This is the right wall of a breaker truck's welded case, and it also carries the truck's front shield. Measure x from the truck's centre plane, y back from the shield's front, z from the ground. Floor and deck end at x 376; the floor's underside is at z 60, the deck's top at z 705, and the case runs from y 5 to 435. The shield's back is at y 2, held by M8 bolts at x 400, z 855, 1160 and 1465. A crossbeam fills z 573 to 703 back to y 58 and must leave forwards. Lifting pins with 19.8 mm spigots sit at y 145 and 385, z 602; an axle end with its clip, 30 mm across, at y 111, z 80; an M10 bolt at y 48, z 513. Insulated poles stand behind, so above z 835 stay within y 110. An operator pushes the shield with 250 N at z 1113. Indoor use; 600 a year.

Case wall and shield support are one sheet, so no joint sits at deck level, where the push bends hardest. There the plate is about 92 mm deep and 4 mm thick: 250 N × 0.4 m over 5600 mm³ gives 18 MPa.

I cut it by laser from S355 and make one fold, a flange out to x 420 that takes the three shield bolts in 9 mm holes. A notch from z 568 to 710 clears the beam by 5 mm below and 7 mm above. Above the deck the rear edge slopes in from y 152 to 98 at z 835, then narrows to the top at z 1500, which keeps earthed metal away from the poles and leaves depth where the moment is.

The lifting pins' holes are 20 mm, so the spigots locate themselves for welding. The axle end gets a 34 mm hole, the M10 bolt 11 mm. Five access holes and one of 9 mm in the upright complete it.

CAD program (CadQuery, mm):

```python
"""Right side plate. One sheet from the floor to the shield's top bolts: the beam lies in its notch, and the shield on its flange."""

import cadquery as cq

WALL = 4
CASE_X, CASE_FRONT, CASE_REAR, CASE_BOTTOM, CASE_TOP = 380, 5, 435, 56, 705
INNER_X = CASE_X - WALL
STEP_Y, STEP_Z = 58, 568  # the step in which the beam lies
ACCESS_HOLES = [((202, 489), 38), ((178, 204), 48), ((226, 463), 7), ((168, 463), 7), ((168, 640), 10)]
LIFT_PINS = [(145, 602), (385, 602)]  # before and behind the centre of mass
REST_Y = (18, 78)
REST_BOLT = (sum(REST_Y) / 2, 513)
WHEEL_D = 160
AXLE_Y = (111, 514)
AXLE_Z = WHEEL_D / 2
SHIELD_Z = (718, 1640)
SHIELD_T = 2
SHIELD_SCREW_X, SHIELD_SCREW_Z = 400, (855, 1160, 1465)
UPRIGHT_X, UPRIGHT_Y, UPRIGHT_Z, UPRIGHT_HOLE = 420, 30, (SHIELD_Z[0] + 10, 1500), (75, 810)  # each side plate runs up behind the shield
SIDE_EDGE = [(CASE_REAR, CASE_TOP), (152, CASE_TOP), (98, 835), (98, 926)]

(low, high), (rear, foot, knee, step), notch = UPRIGHT_Z, SIDE_EDGE, CASE_TOP + 5
side = cq.Workplane("YZ", origin=(INNER_X, 0, 0))

plate = (
    side.polyline([
        (CASE_FRONT, CASE_BOTTOM), (CASE_REAR, CASE_BOTTOM), rear, foot, knee, step, (step[0] - 6, step[1]), (62, 1040),
        (UPRIGHT_Y + 6, high), (UPRIGHT_Y, high), (UPRIGHT_Y, low), (UPRIGHT_Y + 10, notch), (STEP_Y, notch), (STEP_Y, STEP_Z), (CASE_FRONT, STEP_Z),
    ])
    .close()
    .extrude(WALL)
)
for (y, z), radius in [(foot, WALL), (knee, WALL), ((step[0] - 6, step[1]), 2), ((STEP_Y, notch), 4), ((STEP_Y, STEP_Z), 2)]:
    plate = plate.edges(cq.selectors.NearestToPointSelector((INNER_X + WALL / 2, y, z))).fillet(radius)

flange = (
    cq.Workplane("XY", origin=(0, 0, low))
    .polyline([
        (INNER_X, UPRIGHT_Y), (INNER_X, SHIELD_T), (UPRIGHT_X, SHIELD_T),
        (UPRIGHT_X, SHIELD_T + WALL), (CASE_X, SHIELD_T + WALL), (CASE_X, UPRIGHT_Y),
    ])
    .close()
    .extrude(high - low)
    .edges(cq.selectors.NearestToPointSelector((INNER_X, SHIELD_T, (low + high) / 2)))
    .fillet(2 * WALL)
    .edges(cq.selectors.NearestToPointSelector((CASE_X, SHIELD_T + WALL, (low + high) / 2)))
    .fillet(WALL)
)
screws = (
    cq.Workplane("XZ", origin=(0, SHIELD_T, 0))
    .pushPoints([(SHIELD_SCREW_X, z) for z in SHIELD_SCREW_Z])
    .circle(9 / 2)
    .extrude(-WALL)
)
plate = plate.union(flange).cut(screws)

for centre, diameter in [*ACCESS_HOLES, ((AXLE_Y[0], AXLE_Z), 34), (REST_BOLT, 11), (UPRIGHT_HOLE, 9)]:
    plate = plate.cut(side.pushPoints([centre]).circle(diameter / 2).extrude(WALL))
plate = plate.cut(side.pushPoints(LIFT_PINS).circle(20 / 2).extrude(WALL))

result = plate
```
